Two of these carry the steering column of a small cart, joining a square cross tube, 40 mm with 5 mm corner radii, to the column's mounting plate. Measured from the middle of the tube's rear face, the centre of the plate's underside lies 153 mm behind and 43 above; the plate is 132 mm square, its normal leans 35 degrees rearward from vertical, and M8 holes are tapped through three of its corners, 53 mm from its centre both ways. The two pieces stand 94 mm apart between their middles, so that a steering joint can turn between them. A driver who leans on the wheel puts 750 N on a point 400 mm behind and 395 above the same datum. We need 120 a year for outdoor use.

This is a short bracket arm loaded in its own plane, so a flat plate on edge suits it: 10 mm S355, laser-cut and welded at both ends.

The root is 30 mm high, which is the flat of the tube between its corner radii. The worst lean acts on a lever of √(400² + 395²) = 562 mm and gives 421 N m, or 211 N m a gusset. On 10 × 30² / 6 = 1500 mm³ that is 141 MPa, well below 355.

From the root the plate deepens toward the column. Its upper edge follows the 35 degree lean and meets the mounting plate along 85 mm, from 45 mm before its centre to 40 behind. It ends there because the tapped holes begin at 49 mm and partly overlap the gusset's thickness. A 30 mm radius eases the lower corner.

The model, in CadQuery:

```python
"""Column gusset, drawn lying flat: x runs rearward and y up from the middle of the tube's rear face, z across the cart."""

import math
import cadquery as cq

TUBE = (40, 40, 3, 5)
HALF = TUBE[0] / 2
HEAVY_PLATE = 10
TOWER_Z = 645
COLUMN_RAKE = 35
COLUMN_UP = cq.Vector(0, math.sin(math.radians(COLUMN_RAKE)), math.cos(math.radians(COLUMN_RAKE)))
STEERING_WHEEL_AT, COLUMN_L = cq.Vector(250, 420, 1040), 420
COLUMN = cq.Plane(STEERING_WHEEL_AT - COLUMN_UP * COLUMN_L, (1, 0, 0), COLUMN_UP)

under = [COLUMN.toWorldCoords((0, v, -HEAVY_PLATE)) - cq.Vector(0, HALF, TOWER_Z) for v in (40, -45)]

result = (
    cq.Workplane("XY")
    .polyline([(0, 15), (0, -15), (100, -15), *((p.y, p.z) for p in under)])
    .close()
    .extrude(HEAVY_PLATE / 2, both=True)
    .edges("|Z")
    .edges(cq.selectors.NearestToPointSelector((100, -15, 0)))
    .fillet(30)
)
```
